The electrode adaptor of a weld gun is locked in the end of a copper arm by a split barrel lock. The arm's wall alone can't surround that lock, so this part has to back it.

Measured from the arm's axis and its front face:

- Arm: 50 mm round, of hardening copper; the sides are flat, 47 mm apart, over the last 40 mm.
- Lock: 18 mm in diameter and 47 mm long, lying across the arm, 22 mm from its axis and 17 mm behind the face. An M6 screw draws its halves together. They wedge against the adaptor's shank and push outward on their seat.
- The part must become one with the arm before the arm is hardened at 470 °C.
- Room: up to 42 mm from the arm's axis.
- Heat, spatter and water.
- Two in each gun, 600 a year.

The lock's hole spans 13 to 31 mm from the axis, while the arm ends at 25 mm. A saddle closes the open side. It reaches to 36 mm, which leaves 5 mm of metal over the hole to take the lock's push.

It is 47 mm wide and 40 mm long, matching the arm's flats. Its underside is hollowed to the arm's 25 mm radius, and its feet come down the sides to 11 mm from the axis. That gives long edges for the weld.

The material is the arm's own hardening copper: the two are welded soft and aged together, so both come out hard. The outline is milled from a block. The 18 mm hole is reamed through saddle and arm in one pass after that, so that the lock has one true seat.

The part in build123d (millimetres):

```python
"""Arm head. Z runs forward along the arm's axis from the saddle's rear, so the arm's front face is at Z = 40; Y points from the axis to the saddle's top."""

from math import hypot, radians, tan
from typing import NamedTuple
from build123d import *

ARM_D = 50
HEAD_L, HEAD_W, HEAD_TOP, HEAD_FOOT = 40, 47, 36, 11
LOCK_D, LOCK_OFFSET, LOCK_Z = 18, 22, 23


def outline(corners):
    """A sketch from corners (x, y) or (x, y, radius)."""
    with BuildSketch(mode=Mode.PRIVATE) as sketch:
        Polygon(*[c[:2] for c in corners], align=None)
        for radius in {c[2] for c in corners if len(c) > 2}:
            spots = [c for c in corners if c[2:] == (radius,)]
            fillet([v for v in sketch.vertices() if any(hypot(v.X - c[0], v.Y - c[1]) < 1e-4 for c in spots)], radius)
    return sketch.sketch


def half_section(points):
    """The sketch (r, z) that a turned piece is revolved from."""
    return Plane.XZ * Face(Wire.make_polygon([(r, z, 0) for r, z in points]))


DRILL_POINT = 140
UP = (0, 0, 1)
MINUS_X = (-1, 0, 0)


class Hole(NamedTuple):
    kind: str  # drill, tap, ream or bore
    at: tuple
    way: tuple
    d: float
    depth: float
    through: bool
    core: float  # the drill's diameter
    run: float  # the drill's depth
    pitch: float = 0
    seat: tuple = ()  # counterbore: diameter, depth
    lead: float = 0  # chamfer or countersink at the mouth
    point: float = DRILL_POINT


def drill_size(d):
    return round(d * 20) / 20 if d <= 13 else round(d * 4) / 4


def reamed(at, way, d, depth, through=True):
    return Hole("ream", at, way, d, depth, through, drill_size(d - 0.25), depth + (0 if through else 2), lead=0.4)


def hole_shapes(table):
    """What the holes of a table take away."""
    shapes = []
    for h in table:
        r, top = h.d / 2, h.seat[1] if h.seat else 0
        points = [(0, 0)] + ([(h.seat[0] / 2, 0), (h.seat[0] / 2, top)] if h.seat else [])
        points += [(r + h.lead, top), (r, top + h.lead)] if h.lead else [(r, top)]
        points += [(r, h.depth)] + ([(h.core / 2, h.depth), (h.core / 2, h.run)] if h.run > h.depth else [])
        points += [(0, h.run + (0 if h.through or h.kind == "bore" else h.core / 2 / tan(radians(h.point / 2))))]
        shapes.append(Location(Plane(h.at, z_dir=h.way)) * Solid.revolve(half_section(points), 360, Axis.Z))
    return shapes


LOCK_HOLE = reamed((HEAD_W / 2, LOCK_OFFSET, LOCK_Z), MINUS_X, LOCK_D, HEAD_W)


def arm_head_outline():
    with BuildSketch(mode=Mode.PRIVATE) as sketch:
        add(outline([(-HEAD_W / 2, HEAD_FOOT), (HEAD_W / 2, HEAD_FOOT), (HEAD_W / 2, HEAD_TOP, 2), (-HEAD_W / 2, HEAD_TOP, 2)]))
        Circle(ARM_D / 2, mode=Mode.SUBTRACT)
    return sketch.sketch


with BuildPart() as head:
    extrude(arm_head_outline(), HEAD_L, dir=UP)
    add(hole_shapes([LOCK_HOLE]), mode=Mode.SUBTRACT)

result = head.part
```
